- Ties a flat cable bundle down to a steel plate on the side of a robot's turret.
- Bundle: eleven cables and hoses, 39 mm wide and 13.5 mm high, its middle 11 mm above the plate. A soft sponge wrap goes round it where it is held.
- Plate: two M4 threads, 66 mm apart, one on each side of the bundle.
- A plastic cover closes over it, with 25 mm free height above the plate.
- The turret swings at up to 197°/s. The bundle must stay put, yet no cable may be crushed or cut.
- Two places on each robot, so 2,000 a year.

The cables must be held but not pinched, so the clamp is a rigid bridge of fixed height; tightening its screws cannot squeeze them.

Inside it is 46 mm wide and 20 mm high. That leaves about 3.5 mm at each side of the bundle, 2 mm above it and 4 mm below it for the sponge wrap, which does the gripping. The top stands 21.5 mm above the plate, 3.5 mm below the cover.

It is DC01 sheet, 1.5 mm thick, laser cut and bent four times, then zinc plated. The inner bend radius equals the thickness, which this soft steel takes without cracking. The strip is 16 mm wide along the cables. Each foot is 16 mm long and has a 4.5 mm hole, far enough from the bend for a button head to lie flat.

The model, in CadQuery:

```python
"""Harness clamp."""

import cadquery as cq

CLAMP_W, CLAMP_H, CLAMP_T, CLAMP_FOOT, CLAMP_L, CLAMP_SCREWS = 46, 20, 1.5, 16, 16, [(-33, 0), (33, 0)]
SCREW_CLEAR = 4.5  # M4

inner, outer, end = CLAMP_W / 2, CLAMP_W / 2 + CLAMP_T, CLAMP_W / 2 + CLAMP_T + CLAMP_FOOT

clamp = (
    cq.Workplane("XZ")
    .moveTo(0, CLAMP_H)
    .lineTo(inner - CLAMP_T, CLAMP_H)
    .tangentArcPoint((CLAMP_T, -CLAMP_T))
    .lineTo(inner, 2 * CLAMP_T)
    .tangentArcPoint((2 * CLAMP_T, -2 * CLAMP_T))
    .lineTo(end, 0)
    .lineTo(end, CLAMP_T)
    .lineTo(outer + CLAMP_T, CLAMP_T)
    .tangentArcPoint((-CLAMP_T, CLAMP_T))
    .lineTo(outer, CLAMP_H - CLAMP_T)
    .tangentArcPoint((-2 * CLAMP_T, 2 * CLAMP_T))
    .lineTo(0, CLAMP_H + CLAMP_T)
    .mirrorY()
    .extrude(CLAMP_L / 2, both=True)
    .copyWorkplane(cq.Workplane("XY", origin=(0, 0, CLAMP_T)))
    .pushPoints(CLAMP_SCREWS)
    .hole(SCREW_CLEAR)
)

result = clamp
```
